Design the foot that holds a standard servo on a robot's cover, with its output axis leaning back 10 degrees so that the camera it turns looks slightly down behind.

Datum: on the cover, under the output axis; x forward, y left. The servo's case is 20 x 40 mm, centred at y 10. Its lugs are 54 mm long, with their undersides 27 mm above the case's bottom and four holes on 10 x 48 mm. The lead leaves the right-hand end, low down, through a grommet 5 mm wide. M3 x 35 screws go down through the lugs. Two M3 x 10 screws come up through 3 mm of sheet at y -2 and y 22. A slot in the cover starts 17 mm ahead.

The servo gives up to 0.9 N m and jerks. Screws will be undone many times. Five a year.

A sloping seat, thin posts and holes at two angles in one piece suit printing in PA12 powder, with no tool for five a year.

The foot is a rounded bar, 66 x 28 mm, cut off at 10 degrees. Long screws would bend the lugs if only the case's bottom were held. So posts rise from the foot to the lugs' undersides, 2 mm thick where they pass between case and screws. The screws clamp the lugs straight onto them, and the case hangs 0.5 mm clear in a shallow pocket with 0.3 mm of play a side. The posts leave a gap for the grommet.

Six holes take brass M3 inserts, 6 mm long, because printed threads wear. The four for the servo go in from below, against a 2 mm shoulder, so tightening can't pull them out. The other two open in the underside for the cover's screws.

The model, in CadQuery:

```python
"""Servo base."""

import math

import cadquery as cq

CLEAR = {2: 2.4, 3: 3.4, 4: 4.5, 8: 8.5}
HEAD_LEAN = 10
BASE, BASE_HEIGHT, BASE_SEAT, BASE_SCREW_Y = (28, 66), 10, 1.5, 12
SERVO = (20, 40, 36.5)
SERVO_OFFSET = 10
SERVO_LUG_Z = 27
SERVO_HOLES = [(x, SERVO_OFFSET + y) for x in (-5, 5) for y in (-24, 24)]
SERVO_LUGS = (18.5, 54)
SERVO_GROMMET = 5
SERVO_POST, SERVO_PLAY, SERVO_FLOAT = 2, 0.3, 0.5
INSERT_D = 4
BASE_INSERT = 6
BASE_SHOULDER = 2

SIDES = (-1, 1)
LEAN = math.radians(HEAD_LEAN)
SERVO_SEAT = cq.Plane(
    origin=(0, 0, BASE_HEIGHT),
    xDir=(math.cos(LEAN), 0, math.sin(LEAN)),
    normal=(-math.sin(LEAN), 0, math.cos(LEAN)),
)

BASE_POCKET = (SERVO[0] + 2 * SERVO_PLAY, SERVO[1] + 2 * SERVO_PLAY)
BASE_SCREWS = [(0, SERVO_OFFSET + s * BASE_SCREW_Y) for s in SIDES]


def seat(z=0):
    """A workplane parallel to the servo's seat, z above it."""
    return cq.Workplane(SERVO_SEAT).workplane(offset=z)


def servo_posts():
    """A wall at each end of the case, with a rib between the screws at one end, and one outside each screw where the lead comes out."""
    half, near, far = SERVO_LUGS[0] / 2, BASE_POCKET[1] / 2, SERVO_LUGS[1] / 2
    inside, outside = (SERVO_HOLES[-1][0] + s * (CLEAR[3] / 2 + 0.1) for s in SIDES)
    gap, wall = SERVO_GROMMET / 2 + SERVO_PLAY, near + SERVO_POST
    rib = [(half, near), (half, wall), (inside, wall), (inside, far)]
    corner = [(gap, near), (half, near), (half, far), (outside, far), (outside, wall), (gap, wall)]
    sketch = seat().center(0, SERVO_OFFSET).polyline(rib + [(-x, y) for x, y in reversed(rib)]).close()
    for s in SIDES:
        sketch = sketch.polyline([(s * x, -y) for x, y in corner]).close()
    return sketch.extrude(SERVO_LUG_Z)


def insert_holes(shoulder, points):
    """Insert holes below the shoulder workplane, with screw clearance above it."""
    inserts = shoulder.pushPoints(points).circle(INSERT_D / 2).extrude(-BASE_INSERT - BASE_HEIGHT)
    screws = shoulder.pushPoints(points).circle(CLEAR[3] / 2).extrude(BASE_HEIGHT)
    return inserts.union(screws)


above_top = seat(BASE_SEAT).center(0, SERVO_OFFSET).rect(2 * BASE[0], 2 * BASE[1]).extrude(2 * BASE_HEIGHT)
pocket = seat(BASE_SEAT).center(0, SERVO_OFFSET).rect(*BASE_POCKET).extrude(-BASE_SEAT - SERVO_FLOAT)

base = (
    cq.Workplane("XY")
    .center(0, SERVO_OFFSET)
    .slot2D(BASE[1], BASE[0], 90)
    .extrude(BASE_HEIGHT + 5)
    .cut(above_top)
    .union(servo_posts())
    .cut(pocket)
    .cut(insert_holes(seat(BASE_SEAT - BASE_SHOULDER), SERVO_HOLES))
    .cut(insert_holes(cq.Workplane("XY").workplane(offset=BASE_INSERT), BASE_SCREWS))
)

result = base
```
